- A hidden foot that fastens a formed ABS hood, 3 mm thick, to a flat deck.
- Datum: the axis of a 4.2 mm self-tapping screw that comes up through the deck and stands 10.7 mm above it.
- The hood's inner wall is 10 mm from this axis at deck level and leans 3° towards it with height. The cleat must bond to this wall.
- On the other side, a battery dock leaves 12 mm from the axis.
- It rests on the deck and carries the hood, whose rim hangs 0.3 mm clear.
- Loads are light: lifting by hand and knocks in indoor use.
- 600 a year.

At 600 small blocks a year a mould is hard to justify, so I print them. ABS is chosen because it bonds to the ABS hood with the same solvent or glue, and they are solid so that the screw cuts its thread in full material.

The outer face leans 3° like the hood's wall, so the glue line is even over its whole height. That face is 24 mm long and 14 mm high, and the hood's wall covers all but the lowest 0.3 mm of it, about 329 mm² of bond. The height also covers the 10.7 mm of screw with 3 mm to spare.

Inward the block reaches 7 mm past the screw's axis, which leaves 5 mm to the dock. A 3.3 mm hole runs right through as the pilot for the 4.2 mm screw. The block is symmetrical along its length, so the same piece turned round fits the opposite wall.

The part in FreeCAD (millimetres):

```python
"""Hood cleat."""

import math
import FreeCAD as App
import Part
from FreeCAD import Vector

SKIN = 3
HOOD_HALF = 77
HOOD_DRAFT = 3
CLEAT_L = 24
CLEAT_H = 14
CLEAT_IN = 7
CLEAT_X = 64

wall = HOOD_HALF - SKIN - CLEAT_X
y = -CLEAT_L / 2
profile = Part.makePolygon([
    Vector(-CLEAT_IN, y, 0),
    Vector(wall, y, 0),
    Vector(wall - CLEAT_H * math.tan(math.radians(HOOD_DRAFT)), y, CLEAT_H),
    Vector(-CLEAT_IN, y, CLEAT_H),
    Vector(-CLEAT_IN, y, 0),
])
p = Part.Face(profile).extrude(Vector(0, CLEAT_L, 0))
p = p.cut(Part.makeCylinder(1.65, CLEAT_H + 2, Vector(0, 0, -1)))

result = p
Part.show(result)
```
